A gas line for chip-making tools ends in two 1/2 inch face seals, and each needs its captive nut. That makes 2,000 nuts a year.

The nut pulls on a gland whose collar is 20.1 mm across, with its back 5 mm behind the sealing plane. Behind the collar the neck is 15.2 mm. In front, the nut runs on the customer's stainless 7/8-14 UNF male thread. It must also hold the loose metal gasket central at the sealing plane, and let helium out there for a leak test.

With the line disconnected, the nut slides back to make room for a dust cap that reaches 6.4 mm behind the sealing plane. A block stops the nut at 34.1 mm. The mounting surface is 16 mm from the axis, and the nut has to turn above it.

Pressure pulls with 430 N at proof, on top of the gasket's squeeze. Expect −26 to 74 °C.

The mounting surface decides the hexagon. At 27 mm across flats the corners reach 15.6 mm from the axis and clear the surface by 0.4 mm.

The nut is turned from 316 hexagon bar. Its thread needs silvering, because stainless running on stainless tends to seize.

A floor 3.2 mm thick with a 15.5 mm bore passes the neck and catches the collar. Ahead of it the bore stays plain at the thread's core size, 20.27 mm, up to 9.5 mm from the back. This plain part guides the collar and centres the gasket, which a thread would do badly.

With the floor on the collar, the sealing plane lies 3.2 + 5 = 8.2 mm from the nut's back. Two opposite 2.2 mm holes at 8.3 mm therefore open right at the gasket, clear of the thread.

The length of 22.4 mm fits the 27.7 mm between dust cap and block.

The model, in FreeCAD:

```python
"""End nut. The thread runs out into a plain bore of its core size, which centres gland and gasket."""

import FreeCAD as App
import Part
from FreeCAD import Vector
from math import cos, radians, sin, tan

NUT_PILOT = 9.5
LEAK_D = 2.2
LEAK_Z = 8.3

# End nut
flats, length, wall, bore = 27, 22.4, 3.2, 15.5
d, pitch = 22.23, 1.814  # thread


def minor(d, pitch):
    return d - 1.0825 * pitch


def half_section(*corners):
    """Face to revolve, through (diameter, z)."""
    points = [Vector(d / 2, 0, z) for d, z in corners]
    return Part.Face(Part.makePolygon(points + points[:1]))


corners, collar, core = flats * 1.16, flats - 0.4, minor(d, pitch)
bevel = (corners - collar) / 2 * tan(radians(30))

radius = flats / 2 / cos(radians(30))
points = [Vector(radius * cos(radians(a)), radius * sin(radians(a)), 0) for a in range(0, 360, 60)]
hexagon = Part.Face(Part.makePolygon(points + points[:1])).extrude(Vector(0, 0, length))

turned = half_section(
    (bore, 0.3), (bore + 2 * 0.3, 0), (collar - 2 * 0.6, 0), (collar, 0.6),
    (collar, 3.2), (corners, 3.2 + bevel),
    (corners, length - bevel), (collar, length), (d, length), (d, NUT_PILOT),
    (core, NUT_PILOT), (core, wall), (bore, wall)).revolve(Vector(0, 0, 0), Vector(0, 0, 1), 360)

# leak test holes
leak = Part.makeCylinder(LEAK_D / 2, 2 * flats, Vector(0, -flats, LEAK_Z), Vector(0, 1, 0))

result = hexagon.common(turned).cut(leak)
Part.show(result)
```
